Wanted: the link between a robot's collision sensor and its welding torch, 1,000 a year. Datum is the sensor's flat front face, with x forward and z up from its centre. The face has two M6 threads at y = ±7, z = -6, a 4 mm dowel hole at z = -13 and a dowel slot at z = 17. The torch lies along x above it. Its underside is a flat, 15.6 mm wide, at z = 65.5, from x = 14 to 62. The flat has M5 threads 7.5 mm deep at x = 37 and 52, a 4 mm dowel hole at x = 21 and a slot at x = 44.5. After a crash the torch must go back to the same point. Take 12 kg at the torch's axis, z = 85, as the load. Hexagon keys must reach all screws, and spatter is about.

All the work here is in one side view: a foot on the sensor, a step up, and a shelf under the torch. That suits an extruded 6061 section, sawn into 42 mm slices, drilled and anodised. One die serves every slice, and no outline has to be milled.

The foot is 14 mm thick. With 118 N at the torch's axis, 91 mm above the screws, the section between their holes sees 10.7 N m / 941 mm³ = 11 MPa. Stiffness matters more than strength, so the step behind the shelf is up to 30 mm thick.

The M6 heads lie on the open front of the foot. The M5 screws come up from below through a 23.5 mm shelf, and 30 mm screws then engage 6.5 mm in the torch.

Four reamed holes, 4.5 mm deep, take the dowels. These fit a hole and a slot on each neighbour, so the torch returns to its place. The inside corners have 2 mm radii, and the rear top corner is slanted.

CAD program (FreeCAD, mm):

```python
"""Torch holder. Its x counts from the robot's tool flange, 24 mm behind the sensor's front face; y and z are as in the brief."""

import math
import FreeCAD as App
import Part
from FreeCAD import Vector

CLEAR = {3: 3.4, 4: 4.5, 5: 5.5, 6: 6.6, 8: 9, 10: 11, 16: 18.5}
SENSOR_SCREWS = [(-7, -6), (7, -6)]
TORCH_X, TORCH_Z = 15, 85  # where the torch's own x begins, and its axis, so high that torch and hose pass outside the robot's wrist
TORCH_FLAT = 19.5
HOLDER_WIDTH, HOLDER_SCREWS, HOLDER_SEAT, HOLDER_TOP = 42, (46, 61), 42, TORCH_Z - TORCH_FLAT
HOLDER = [(24, -18), (38, -18), (38, 12), (54, 12), (54, HOLDER_SEAT), (83, HOLDER_SEAT), (83, HOLDER_TOP), (39, HOLDER_TOP), (24, 30)]  # x, z
TORCH_DOWEL, SENSOR_DOWELS, SLEEVE_DOWELS = (4, 8), [(0, -13), (0, 17)], (30, 53.5)  # they keep the tool point
WAYS = {"-X": Vector(-1, 0, 0), "+Z": Vector(0, 0, 1)}


def drilled(way, spots, d, depth):
    """Through holes that a tool coming from `way` makes."""
    return [Part.makeCylinder(d / 2, depth + 1, Vector(*at), WAYS[way] * -1) for at in spots]


def dowel_holes(way, spots, dowel):
    """Reamed for half of the dowel's length."""
    r, deep = dowel[0] / 2, dowel[1] / 2 + 0.5
    core = r - 0.1
    into = WAYS[way] * -1
    holes = []
    for at in spots:
        start = Vector(*at)
        reamed = Part.makeCylinder(r, deep, start, into)
        drill = Part.makeCylinder(core, 1, start + into * deep, into)
        tip = Part.makeCone(core, 0, core * math.tan(math.radians(20)), start + into * (deep + 1), into)
        holes.append(reamed.multiFuse([drill, tip]))
    return holes


def holder_cuts():
    rear, step = HOLDER[0][0], HOLDER[1][0]
    return [*drilled("-X", [(rear, *at) for at in SENSOR_SCREWS], CLEAR[6], step - rear),
            *dowel_holes("-X", [(rear, *at) for at in SENSOR_DOWELS], TORCH_DOWEL),
            *drilled("+Z", [(TORCH_X + x, 0, HOLDER_TOP) for x in HOLDER_SCREWS], CLEAR[5], HOLDER_TOP - HOLDER_SEAT),
            *dowel_holes("+Z", [(TORCH_X + x, 0, HOLDER_TOP) for x in SLEEVE_DOWELS], TORCH_DOWEL)]


corners = [Vector(x, -HOLDER_WIDTH / 2, z) for x, z in HOLDER]
profile = Part.Face(Part.makePolygon(corners + corners[:1]))
holder = profile.extrude(Vector(0, HOLDER_WIDTH, 0))

# the two inner corners
inner = [Vector(HOLDER[k][0], 0, HOLDER[k][1]) for k in (2, 4)]
holder = holder.makeFillet(2, [e for e in holder.Edges if any((e.CenterOfMass - p).Length < 0.001 for p in inner)])

for tool in holder_cuts():
    holder = holder.cut(tool)

result = holder.removeSplitter()
Part.show(result)
```
